Inside a laboratory robot, live 230 V terminals on the back panel must be out of reach of fingers. Design their cover. Positions are right/up in mm from the mains inlet's middle, seen from the front.

The inlet is 27.3 x 47.3 mm; its terminals and wire bends need 65 mm of depth. The power supply, 30 mm deep, spans -128.5 to -31.5 with its top end at -100.5. On that end the mains terminals lie between -70 and -40 and need 45 mm of depth. The 24 V terminals, left of -95, stay free. Two M4 earth studs at 18/-73 and -5/-95 belong under the cover, and no wire leaves it.

The panel has 4.5 mm holes at -78/-36, 30/-107 and 30/29, and ends at 38.5. An air duct fills the space left of -31 and above -23. Below -70 the robot's moving arm comes within 58 mm of the panel.

Dry air, 15 to 30 °C. 300 a year, so a hard mould is out.

The cover has to insulate, follow an L-shaped space and do without a hard mould. Vacuum-cast polyurethane does all three, and brass inserts can be cast in. The resin's flame rating must be confirmed for mains use.

I join two boxes, both open toward the panel. The one over the inlet is 62 mm wide and 72 mm deep outside. The one over the supply's terminals and the earth studs is 120 mm wide and only 52 mm deep, so that the arm passes 6 mm in front of it. Both have 3 mm walls, which leave 69 and 49 mm of depth for terminals and wires. The tall box passes the air duct with 5 mm to spare and starts at -55, 15 mm above the arm.

The lower edge overlaps the supply's top end by 12.5 mm. There it is notched to the supply's shape with a gap of 0.5 mm, too small for a finger. The 24 V terminals remain outside.

Three bosses, 12 mm square, run the full depth in the corners. Each holds an M4 insert 8 mm long, so the cover comes off only with a tool from behind the panel.

The part in FreeCAD (millimetres):

```python
"""Mains guard. Shuts in the inlet's tabs, the supply's mains terminals and the wires between them.

x runs to the right, y to the back and z up. The inlet's middle lies at x 190, z 335, the panel's inner face at y 628.
"""

import FreeCAD as App
import Part
from FreeCAD import Vector

BACK_Y = 628
SUPPLY_AT = (110, 170)
SUPPLY = (97, 129, 30)
CAST_WALL = 3
GUARD_BOXES = [((106, 226), 576, (222, 305)), ((164, 226), 556, (280, 370))]  # across, front and height
GUARD_SCREWS = [(112, 299), (220, 228), (220, 364)]
INSERT_D, INSERT_L = 5, 8


def around(half, middle=0):
    return middle - half, middle + half


def block(x, y, z):
    return Part.makeBox(x[1] - x[0], y[1] - y[0], z[1] - z[0], Vector(x[0], y[0], z[0]))


def guard_boxes(inset):
    lower, upper = [
        block((x0 + inset, x1 - inset), (y + inset, BACK_Y), (z0 + inset, z1 - inset))
        for (x0, x1), y, (z0, z1) in GUARD_BOXES
    ]
    return lower.fuse(upper).removeSplitter()


guard = guard_boxes(0).cut(guard_boxes(CAST_WALL))

bosses = []
for x, z in GUARD_SCREWS:
    front = GUARD_BOXES[z > GUARD_BOXES[0][2][1]][1]
    bosses.append(block(around(6, x), (front, BACK_Y), around(6, z)))
guard = guard.multiFuse(bosses).removeSplitter()

supply = block(
    around(SUPPLY[0] / 2 + 0.5, SUPPLY_AT[0]),
    (BACK_Y - SUPPLY[2] - 0.5, BACK_Y),
    around(SUPPLY[1] / 2 + 0.5, SUPPLY_AT[1]),
)
guard = guard.cut(supply)

for x, z in GUARD_SCREWS:
    pocket = Part.makeCylinder(INSERT_D / 2, INSERT_L, Vector(x, BACK_Y, z), Vector(0, -1, 0))
    guard = guard.cut(pocket)

result = guard.removeSplitter()
Part.show(result)
```
